A toy claw's left finger hangs on two parallel links so that it stays parallel as it closes. You have the outer, undriven one. Put the datum on its pivot in the palm, with the link's mid-plane at height zero.

The palm's pin is 2.5 mm, between faces at ±7.35 mm. The finger's eye is 6.5 mm thick and turns on a 2.5 mm pin 44 mm from the datum. The link swings from −2.6 to 60 degrees off the hand's centre line. The inner link's pivot lies 12 mm ahead and 7.3 mm closer to that line; its bars are 4.6 mm wide, with eyes of 7 mm. Outside the palm you may reach ±9 mm in height.

When a child jams the fingertip, the link sees about 90 N along its length. No lubrication beyond first grease. 100,000 a year.

The finger's eye should be held from both sides, so the link is a fork: two bars, each 3.8 mm thick, above and below a gap of about 7 mm. I mould it in acetal, which turns on steel pins with little grease.

The hub at the palm end is solid and 14.4 mm high, which leaves 0.15 mm to each face of the palm, and its 2.6 mm bore runs on the pin. The far eyes are bored 2.46 mm to grip the other pin, so the finger turns on it. They stand up to ±8 mm, for more length on the pin.

Width is set by the neighbour. With the claw closed, the two links' centre lines are only 6.75 mm apart. Bars of 4.6 mm and eyes just under 7 mm leave about 1 mm. At 90 N the bars see 90 / (2 x 4.6 x 3.8) = 2.6 MPa. A rung ties them behind the fork, and one slide forms fork and window.

The model, in CadQuery:

```python
"""Outer link."""

import math
import cadquery as cq

DRAFT = 1.0
LINK = 44
LINK_BAR, LINK_EYE, LINK_Z = 2.3, 3.5, (3.4, 7.2, 8)
LINK_PIN = 2.5


def cone(x, d, end, taper=0.6):
    """A pin that is d across at its end, and wider by its draft at its start."""
    radius = d / 2 + end * math.tan(math.radians(taper))
    return cq.Workplane("XY", origin=(x, 0, 0)).circle(radius).extrude(end, taper=taper)


def hole(x, d):
    return cq.Workplane("XY", origin=(x, 0, 0)).circle(d / 2).extrude(12, both=True)


def window(x0, x1, gap):
    """A rounded opening across the link, widest at y = 4."""
    outline = cq.Sketch().rect(x1 - x0, 2 * gap).vertices().fillet(0.5)
    return (
        cq.Workplane("XZ", origin=((x0 + x1) / 2, 4, 0))
        .placeSketch(outline)
        .extrude(8, taper=DRAFT)
    )


def link_frame():
    """Two bars with an eye at each end, joined by the hub and one rung; the finger lies between their outer eyes."""
    gap, bar, eye = LINK_Z
    half = (
        cq.Workplane("XY", origin=(LINK / 2, 0, 0))
        .rect(LINK, 2 * LINK_BAR)
        .extrude(bar, taper=DRAFT)
        .union(cone(0, 2 * LINK_EYE - 0.2, bar))
        .union(cone(LINK, 2 * LINK_EYE - 0.2, bar))
        .union(cone(LINK, 5.4, eye))
    )
    return (
        half.union(half.mirror("XY"))
        .cut(window(10.5, LINK - 15, gap))
        .cut(window(LINK - 12.5, LINK + 6, gap + 0.14))
        .cut(hole(LINK, LINK_PIN - 0.04))
    )


result = link_frame().cut(hole(0, LINK_PIN + 0.1))
```
